Under the nose of a 17.6 kg robotic mower, a cover must hide the suspension's screw heads and slide over stones and kerbs when the nose grounds with up to 86 N. Measured from the front axle and the middle, it fastens to a flat floor, 62 mm above the ground, with 3.5 mm screws at 71 mm ahead (±24) and 63 mm behind (±50); four screw heads at 24 mm ahead and behind (±32) stand 3.2 mm out of that floor, which also has drain holes. The floor ends 92 mm ahead, the next cover begins 76 mm behind, and nothing may hang lower than 50 mm above the ground; we need 50,000 a year.

A shallow tray does the whole job. I mould it in PC-ABS, which takes knocks, with a 2.5 mm skin and a depth of 7 mm, so its face runs 55 mm above the ground. Inside, 4.5 mm remain over screw heads that stand out 3.2 mm.

The sides slope by 14 degrees, so the tray leaves its mould easily. The fixing screws bear 2.5 mm below the floor in sunk seats. Their heads are 2.9 mm high and end 1.6 mm behind the sliding face, where stones don't reach them.

Water from the floor's drains would collect in a closed tray, so two 4 mm holes on the centreline let it out. The plan widens from 76 to 122 mm toward the rear to take in all the screws.

The part in build123d (millimetres):

```python
"""Nose cover. x runs toward the tail, with the front axle at x = 9; y = 0 is the middle, and z is the height above the ground."""

from math import hypot, radians, sin, tan
from build123d import *

FLOOR_Z, SKID_Z, SKIN = 62, 55, 2.5
DRAIN_D = 4
NOSE_DRAINS = [(-40, 0), (50, 0)]
NOSE_COVER, NOSE_COVER_SCREWS = [(-78, 38, 15), (84, 61, 3)], [(-62, 24), (72, 50)]
UP = (0, 0, 1)
DOWN = (0, 0, -1)
SIDES = (-1, 1)


def slope(angle):
    return tan(radians(angle))


def both(points):
    """Each point, left and right of the middle."""
    return [(x, side * y, *rest) for x, y, *rest in points for side in (SIDES if y else (1,))]


def post(at, d, length, draft=0, way=UP):
    """A round post, pin or bore of diameter d at its foot, which narrows by the draft."""
    plane = Plane(at, z_dir=way)
    return Solid.make_cone(d / 2, d / 2 - length * slope(draft), length, plane) if draft else Solid.make_cylinder(d / 2, length, plane)


def block(x0, x1, y0, y1, z0, z1):
    return Solid.make_box(abs(x1 - x0), abs(y1 - y0), abs(z1 - z0), Plane((min(x0, x1), min(y0, y1), min(z0, z1))))


def outline(corners):
    """A face in XY through corners (x, y) or (x, y, radius)."""
    path = []
    for before, here, after in zip(corners[-1:] + corners[:-1], corners, corners[1:] + corners[:1]):
        at, r = Vector(*here[:2]), here[2] if len(here) > 2 else 0
        back, on = (Vector(*before[:2]) - at).normalized(), (Vector(*after[:2]) - at).normalized()
        half = radians(back.get_angle(on)) / 2
        path.append([at + back * (r / tan(half)), at + (back + on).normalized() * (r / sin(half) - r), at + on * (r / tan(half))] if r else [at])
    edges = []
    for bend, following in zip(path, path[1:] + path[:1]):
        edges += [Edge.make_three_point_arc(*bend)] if len(bend) > 1 else []
        edges.append(Edge.make_line(bend[-1], following[0]))
    return Face(Wire(edges))


def inset(corners, by):
    """The corners of an outline whose sides have moved inward, all alike or each by its own amount."""
    count = len(corners)
    by = by if isinstance(by, (list, tuple)) else [by] * count
    turn = 1 if sum(a[0] * b[1] - a[1] * b[0] for a, b in zip(corners, corners[1:] + corners[:1])) > 0 else -1
    lines = []
    for a, b, move in zip(corners, corners[1:] + corners[:1], by):
        run = hypot(b[0] - a[0], b[1] - a[1])
        nx, ny = -turn * (b[1] - a[1]) / run, turn * (b[0] - a[0]) / run
        lines.append((nx, ny, nx * a[0] + ny * a[1] + move))
    moved = []
    for k, corner in enumerate(corners):
        (ax, ay, ad), (bx, by_, bd) = lines[k - 1], lines[k]
        cross, r = ax * by_ - ay * bx, corner[2] if len(corner) > 2 else 0
        shrink = min(by[k - 1], by[k], key=abs) * (1 if cross * turn > 0 else -1)
        moved.append(((ad * by_ - ay * bd) / cross, (ax * bd - ad * bx) / cross, r and max(r - shrink, 0.5)))
    return moved


def mirrored(half):
    """The whole outline from its corners on the side of positive second coordinate."""
    return [*half, *[(x, -y, *rest) for x, y, *rest in half[::-1] if y]]


def prism(corners, start, end, draft=0, on=Plane.XY):
    """The outline carried from one level of a plane to another, narrowing by the draft on the way."""
    first = on * Pos(0, 0, start) * outline(corners)
    if not draft:
        return Solid.extrude(first, on.z_dir * (end - start))
    rise = abs(end - start)
    last = outline(inset(corners, [rise * slope(a) for a in draft] if isinstance(draft, (list, tuple)) else rise * slope(draft)))
    return Solid.make_loft([first.outer_wire(), (on * Pos(0, 0, end) * last).outer_wire()], ruled=True)


def tray(corners, screws, drains, depth):
    """A shallow cover open to the top, with drains and with sunk seats for its screws."""
    body = prism(corners, FLOOR_Z, FLOOR_Z - depth, 14) - prism(inset(corners, SKIN), FLOOR_Z, FLOOR_Z - depth + SKIN, 14)
    body -= [post((x, y, FLOOR_Z - depth), DRAIN_D, SKIN) for x, y in drains]
    body += [post((x, y, FLOOR_Z), 11.5, depth - 1, -2, DOWN) for x, y in screws]
    body += block(corners[0][0], corners[0][0] + 1, -5, 5, FLOOR_Z - 2, FLOOR_Z)  # land for the gate
    return body - [post((x, y, FLOOR_Z - SKIN), 7.6, depth, -2, DOWN) for x, y in screws] - [post((x, y, FLOOR_Z + 1), 3.9, 5, way=DOWN) for x, y in screws]


with BuildPart() as cover:
    add(tray(mirrored(NOSE_COVER), both(NOSE_COVER_SCREWS), both(NOSE_DRAINS), FLOOR_Z - SKID_Z))

result = cover.part
```
